Inside a round, sealed electronics housing, power transistors hang under a metal tray. Their heat must reach the housing's wall, which the sea cools.

- Datum: the housing's axis. Bore 139 mm; the tray's underside is 3 mm below the axis.
- The transistors' board is 100 mm wide. Component tops are 9.9 mm below the tray; a soft thermal pad on them is 2.5 mm thick and works at 1.8 mm.
- Between tray and board, behind the transistors, lies an aluminium riser 5 mm high, with an insulating pad that is 1.25 mm thick and works at 1 mm. The riser backs the board, and takes the heat from the transistors' tabs, through vias in the board, to the tray.
- Pads against the wall are 1.5 mm thick and work at 1.2 mm.
- Two M4 screws come down through the feet of an arch and through the tray at ±60.5 mm. The arch has this part's outer radius and a wall pad at its top. It closes the ring, so that the bore squeezes the upper pad and the lower ones against each other.
- A leak probe, 8 mm wide and 4 mm high, sits 1.2 mm above the lowest point of the bore.
- Dry air, no fan. 20 a year.

Heat wants a short, thick metal path, so this is one piece of 6061, milled from plate to 20 mm thickness.

Its outer radius is 69.5 − 1.2 = 68.3 mm, which sets the wall pads' squeeze. A pocket 104 mm wide clears the board. It is 9.9 + 1.8 = 11.7 mm deep, so the screws press the transistors' pad to its working thickness and no further.

The tray's heat enters by the ends beside the pocket and runs on into a 12 mm rim along the wall. Under the pocket a 10 mm bar gathers the heat that comes through the transistors' pad and leads it both ways into the same rim. The metal between bar and rim carries little, and a window removes it. At the bottom a notch, 16 mm wide and 4 mm deep, makes room for the leak probe. The ends beside the pocket are about 16 mm wide and hold the M4 threads, 9 mm deep.

The part in CadQuery (millimetres):

```python
"""Heat bridge. Presses the power transistors and their board up onto the riser under the tray, and leads the tray's heat into the housing's wall"""

import math
import cadquery as cq

BOTH = (1, -1)
PITCH = {3: 0.5, 4: 0.7, 5: 0.8, 6: 1, 8: 1.25}
BOTTLE_R = 75
BOTTLE_WALL = 5.5
TRAY_T = 3
BOARD_T = 1.6
BOARD_W = 100
SPACER_H = 6
BRIDGE_T = 20
BRIDGE_BOLT = 60.5
CHIP_H = 2.3
PAD_T = 1.8
WALL_PAD_T = 1.2
BRIDGE_R = BOTTLE_R - BOTTLE_WALL - WALL_PAD_T
PROBE = (8, 16, 4)  # a leak probe, in the drain under each heat bridge
BRIDGE_GAP = SPACER_H + BOARD_T + CHIP_H + PAD_T


def segment(r, y):
    """The part of a disc of radius r that lies below y, as thick as the bridge."""
    x = math.sqrt(r**2 - y**2)
    return (
        cq.Workplane("XY")
        .moveTo(-x, y)
        .threePointArc((0, -r), (x, y))
        .close()
        .extrude(BRIDGE_T / 2, both=True)
    )


def rounded_block(width, height, r):
    return cq.Workplane("XY").box(width, height, BRIDGE_T).edges("|Z").fillet(r)


def tapped(size, depth):
    """Cutter for a tapped hole that goes down along -Y from the origin."""
    pitch = PITCH[size]
    r = round(size - pitch, 1) / 2
    drill_depth = depth + 2 * pitch
    tip = r * math.tan(math.radians(90 - 118 / 2))
    return (
        cq.Workplane("XY")
        .polyline([
            (0, 0.2),
            (size / 2, 0.2),
            (size / 2, -depth),
            (r, -depth),
            (r, -drill_depth),
            (0, -drill_depth - tip),
        ])
        .close()
        .revolve(360, (0, 0), (0, 1))
    )


def bridge_window():
    return segment(BRIDGE_R - 12, -(TRAY_T + BRIDGE_GAP + 10)).edges("|Z").fillet(5)


bridge = (
    segment(BRIDGE_R, -TRAY_T)
    .cut(rounded_block(BOARD_W + 4, 2 * BRIDGE_GAP, 3.5).translate((0, -TRAY_T, 0)))
    .cut(rounded_block(2 * PROBE[0], 2 * PROBE[2], 3.5).translate((0, -BRIDGE_R, 0)))
    .cut(bridge_window())
)
for s in BOTH:
    bridge = bridge.cut(tapped(4, 9).translate((s * BRIDGE_BOLT, -TRAY_T, 0)))

result = bridge
```
